- Drives the belt that turns the sweeping roller of a floor robot.
- Datum: the motor's front face.
- Shaft: 2.3 mm, knurled, ending at 12.0.
- Belt: round-tooth, 2 mm pitch, 4 mm wide, running from 9.8 to 13.8. It also runs on a 36-tooth pulley 28.3 mm away, which has a flange on the motor's side of the belt only.
- Reduction wanted in this stage: 2.25 to 1.
- Room: case floor at 2.0, cover at 15.4. The part goes on last, from the cover's side.
- Load: 0.021 N m at the peak, about 7,700 rpm when working. Dry and enclosed.
- 50,000 a year.

A reduction of 2.25 from 36 teeth asks for 16 teeth here, a pitch radius of 5.1 mm. The belt then pulls with 0.021 / 0.0051 = 4 N at the peak, shared by six or seven teeth in mesh.

The big pulley already guards the belt on the motor's side, so this one needs a flange only at its free end. That flange is 12.5 mm across and 0.9 thick, and it clears the cover by 0.5 mm. The toothed part is 4.5 mm long for the 4 mm belt.

The bore is 2.25 mm, a press fit on the knurled shaft, and blind. The pulley is pushed on until the shaft meets the floor of the bore, which sets its height without a gauge. A 7 mm hub below the teeth lengthens the bore to 5.6 mm, of which about 5 mm grips, between the lead-in and the chamfer on the shaft's end.

Acetal moulds small teeth cleanly and runs dry against the belt. All the grooves lie in one mould half, with a pin gate on the flange.

The part in OpenSCAD (millimetres):

```openscad
// Motor pulley.

$fn = 96;

DRAFT = 0.6;  // degrees, on the hub
PULLEY_TEETH = [16, 36];
ROLLER_SHAFT_L = 12;
BELT_PITCH = 2;
BELT_W = 4;
BELT_Z = 9.8;
BELT_LAND = 0.254;
CAN_SHAFT = 2.3;
eps = 0.01;


// An upright rod from root to tip, narrowing by its draft.
module rod(d, root, tip, draft = 0) {
    h = tip - root;
    translate([0, 0, root])
        cylinder(h = h, r1 = d / 2, r2 = d / 2 - h * tan(draft));
}

// The chamfer at the mouth of a bore that runs up from there.
module lead_in(d, mouth, size = 0.3) {
    translate([0, 0, mouth - eps])
        cylinder(h = size + 0.1 + eps, r1 = d / 2 + size + eps, r2 = d / 2 - 0.1);
}

// Grooves for a GT2 belt; the first lies on +x.
module pulley_outline(teeth) {
    r = teeth * BELT_PITCH / (2 * PI) - BELT_LAND;
    difference() {
        circle(r);
        for (k = [0 : teeth - 1])
            rotate(k * 360 / teeth)
                translate([r - 0.15, 0])
                    circle(0.66);
    }
}


difference() {
    union() {
        rod(7, 6.4, BELT_Z - 0.3 + eps, -DRAFT);
        translate([0, 0, BELT_Z - 0.3])
            linear_extrude(BELT_W + 0.5 + eps)
                pulley_outline(PULLEY_TEETH[0]);
        rod(12.5, BELT_Z + BELT_W + 0.2, BELT_Z + BELT_W + 1.1);
    }
    rod(CAN_SHAFT - 0.05, 0, ROLLER_SHAFT_L);  // it is pressed on to the floor of its bore
    lead_in(CAN_SHAFT - 0.05, 6.4);
}
```
